Behind each soft pad of a gripper finger, something has to take the pad's thrust and tie the finger's two side plates together. The datum is the middle of the pad's flat back.

- Pad's back: 60 mm wide and 56 mm high, pressing with up to 2 kN spread over it.
- Side plates: 5 mm steel, 60 mm apart inside. They reach 9 mm behind the pad's back over its whole height.
- Some fingers carry a small plunger valve that feels the bar through a hole in the pad. Its M12 × 1 thread is 5.5 mm long, on an axis 14 mm above the datum. Its 18 mm square body sits behind.
- Fingers should be interchangeable before the valves are fitted.
- Needed: 240 a year, for use in coolant.

A flat plate between the two side plates does both jobs. It is 60 × 56 mm, the size of the pad's back, so the soft pad is supported right to its edges and cannot creep round them.

It is 6 mm thick. Taken as a beam across the 60 mm gap, it carries 2,000 × 60 / 8 = 15,000 N mm. Across the threaded hole 44 mm of width remains, a section modulus of 264 mm³, so the stress is 57 MPa. S235 is ample and welds easily to the finger. The thickness also holds the valve's whole 5.5 mm of thread without its end touching the pad, and stays inside the side plates' edges.

The M12 × 1 hole sits 14 mm above the middle. Every bar gets it, whether its finger carries a valve or not, so there is one part and one jig.

The blank is laser-cut and the thread tapped before welding. Paint follows with the finger.

The model, in CadQuery:

```python
"""Back bar."""

import cadquery as cq

FINGER_GAP = 60
BACK_BAR_H = 56
BACK_BAR_T = 6
FEELER_THREAD = (12, 1)
FEELER_UP = 14

result = (
    cq.Workplane("XY")
    .rect(FINGER_GAP, BACK_BAR_H)
    .extrude(BACK_BAR_T)
    .faces(">Z")
    .workplane(origin=(0, 0, BACK_BAR_T))
    .center(0, FEELER_UP)
    .hole(FEELER_THREAD[0])
)
```
